- Leads exhaust gas out of a drone engine's silencer; one for each cylinder.
- Silencer: a can 80 mm across and 315 mm long. Datum: its rear end.
- Welded into a 1 mm stainless cap with a 32.3 mm hole on the can's axis, its outer face 1.5 mm inside the datum.
- The inlet pipe, 30 mm bore, lies on the can's axis and ends 290 mm ahead of the datum.
- Gas must leave behind the can, clear of its rim, without being throttled.
- Up to 600 °C, with vibration.
- 24 a year.

Stock tube does this job with a saw cut and a few drilled holes. I use 32 x 1 mm in stainless 304: it fits the cap's hole, stands the heat, and its wall matches the cap's 1 mm, so both melt evenly when welded.

The pipe is 170 mm long. 25 mm stand out behind the can, so the jet clears the rim. The other 145 mm reach inside, and the open end stops 145 mm short of the inlet pipe. The inlet points straight at it, and a jet keeps its core for about five bores, or 150 mm, so much of the gas shoots across. Only the rest spreads in the can before it finds its way out.

Four 8 mm holes are drilled right across, 20 to 95 mm from the inner end, which makes eight openings of 50 mm2. They add 402 mm2 to the 707 mm2 of the open end, so the bore itself stays the narrowest place and nothing throttles the engine. How much they quieten it has to be tested.

CAD program (CadQuery, mm):

```python
"""Tailpipe. z = 0 is its inner end, 145 mm ahead of the can's rear end, and z points to the rear."""

import cadquery as cq

PIPE_D = 32
PIPE_WALL = 1
TAILPIPE_L = 170

TAILPIPE_HOLES = (20, 45, 70, 95)


def make_tailpipe():
    pipe = (
        cq.Workplane("XY")
        .circle(PIPE_D / 2)
        .circle(PIPE_D / 2 - PIPE_WALL)
        .extrude(TAILPIPE_L)
    )
    holes = (
        cq.Workplane("YZ")
        .pushPoints([(0, z) for z in TAILPIPE_HOLES])
        .circle(8 / 2)
        .extrude(20, both=True)
    )
    return pipe.cut(holes)


result = make_tailpipe()
```
